Two 1.5 kg pods, a camera and a lamp, tilt together on either side of a sealed box, and this part joins them and brings the leads of both into the box. Along the axis from the camera pod's 6 mm wall, which has a 24 mm hole and four M4 threads at ±27 and ±9 mm, 6.5 mm deep, come the box's side at 6 mm, a 30 mm shaft seal to 10, and bearings of 25 mm bore at 10.5 to 17.5 and 148.5 to 155.5 mm; a worm wheel of 25 mm bore has its hub from 108 mm and an M5 cross screw at 114. The lamp's 18 mm spigot enters from the far end as far as 106 mm and is held by the same screw. Plugs up to 7.5 mm thick must pass; the drive peaks at 8 N m, rain reaches the gap, and 100 are needed a year.

One hollow shaft through both bearings keeps the pods in line and leaves a way for the leads. It is turned from 6061-T6 and hard anodised, since a seal runs on its 30 mm land.

The pod's flange is 68 mm across, just enough for the four countersunk M4 heads, and 5 mm thick, so it passes the box with 1 mm to spare. A pilot with an O-ring fills the pod's hole.

The bore is 14 mm for the plugs and opens to 18 mm for the lamp's spigot. A 13 mm side hole at 43 mm lets the leads out between the first bearing and the wheel. The far end stops 0.2 mm inside the bearing's ring.

At 3 g a pod makes 44 N × 62 mm = 2.7 N m. Even half of the tube's 1,380 mm³ would see only 4 MPa. The drive's 8 N m twists it harder: counted as slit open at the side hole, the tube is a strip 47 mm round and 5.5 mm thick, and sees 3 × 8,000 / (47 × 5.5²) = 17 MPa, where 6061-T6 yields in shear at about 160.

The part in build123d (millimetres):

```python
"""Tilt shaft."""

from build123d import *

CLEAR = {2: 2.4, 3: 3.4, 4: 4.5, 5: 5.5, 6: 6.6, 8: 9}  # ISO 273 medium clearance holes
BOX_SIDE = (77, 38)
POD_X = 131
POD_W = 96
POD_PORTS = [(x, y) for x in (-42, 42) for y in (-27, 27)]
HEAD_BEARING = (25, 37, 7)
HEAD_SEAL, BEARING_SUNK, RUN_GAP = (30, 37, 4), 4.5, 1  # a greased lip seal lies outside each outer bearing, and a flange runs over it
BEARING_WALL = 13
TRUNNION_D = 68
TRUNNION_PILOT = 24
TRUNNION_SPIGOT = 18
TRUNNION_SCREWS = [(y, z) for _, y in POD_PORTS[:2] for z in (-9, 9)]  # they enter a pod where its screw ports thicken the wall
PILOT_L = 5.5
PILOT_GROOVE = (21.6, 2)
GEAR_W = 10
GEAR_HUB_L = 12
GEAR_RISE = 22
CROSS_SCREW_Z = GEAR_W / 2 + GEAR_HUB_L / 2
LEAD_HOLE_X = -40
LEAD_HOLE = 13
POD_IN = POD_X - POD_W / 2
TILT_GEAR_X = BOX_SIDE[0] - BEARING_WALL - GEAR_RISE
DOWN = (Align.CENTER, Align.CENTER, Align.MAX)


def half_section(*corners):
    """The sketch to revolve about Z, from corners (diameter, z) or (diameter, z, chamfer)."""
    points = []
    for before, corner, after in zip(corners[-1:] + corners, corners, corners[1:] + corners[:1]):
        here = Vector(corner[0] / 2, corner[1])
        points += [here + (Vector(n[0] / 2, n[1]) - here).normalized() * corner[2] for n in (before, after)] if len(corner) > 2 else [here]
    with BuildSketch(Plane.XZ) as section:
        Polygon(*points, align=None)
    return section.sketch


def holes(plane, spots, diameter, depth):
    """Holes from a plane down into the piece."""
    with Locations(*[plane.location * Pos(x, y) for x, y in spots]):
        Cylinder(diameter / 2, depth, align=DOWN, mode=Mode.SUBTRACT)


def top(z):
    return Plane.XY.offset(z)


def trunnion(*shank):
    """The flange that a pod is screwed to, a hard-anodised land for the seal, and a shank into the box; z = 0 is the pod's wall."""
    wall, pilot = POD_IN - BOX_SIDE[0], TRUNNION_PILOT - 0.05
    root, (far, near) = PILOT_GROOVE[0], (-(PILOT_L + way * PILOT_GROOVE[1]) / 2 for way in (1, -1))
    with BuildPart() as part:
        revolve(half_section(
            (shank[-1][0], -PILOT_L, 0.5), (pilot, -PILOT_L, 0.5), (pilot, far), (root, far), (root, near), (pilot, near), (pilot, 0),
            (TRUNNION_D, 0), (TRUNNION_D, wall - RUN_GAP, 0.3), (HEAD_SEAL[0], wall - RUN_GAP), (HEAD_SEAL[0], shank[0][1], 0.4), *shank), Axis.Z)
        with Locations(top(wall - RUN_GAP)):
            with Locations(*TRUNNION_SCREWS):
                CounterSinkHole(CLEAR[4] / 2, 4.5, counter_sink_angle=90)
    return part.part


shoulder, seat = POD_IN - BOX_SIDE[0] + BEARING_SUNK, HEAD_BEARING[0] - 0.01
end, screw = POD_IN + BOX_SIDE[0] - BEARING_SUNK - 0.2, POD_IN + TILT_GEAR_X - CROSS_SCREW_Z
with BuildPart() as shaft:
    add(trunnion((seat, shoulder), (seat, end, 0.5), (TRUNNION_SPIGOT, end, 0.5), (TRUNNION_SPIGOT, screw - 12), (14, screw - 12)))
    holes(Plane((seat / 2, 0, screw), (0, 1, 0), (1, 0, 0)), [(0, 0)], 5.1, seat / 2)
    holes(Plane((0, -seat / 2, POD_IN + LEAD_HOLE_X), (1, 0, 0), (0, -1, 0)), [(0, 0)], LEAD_HOLE, seat / 2)

result = shaft.part
```
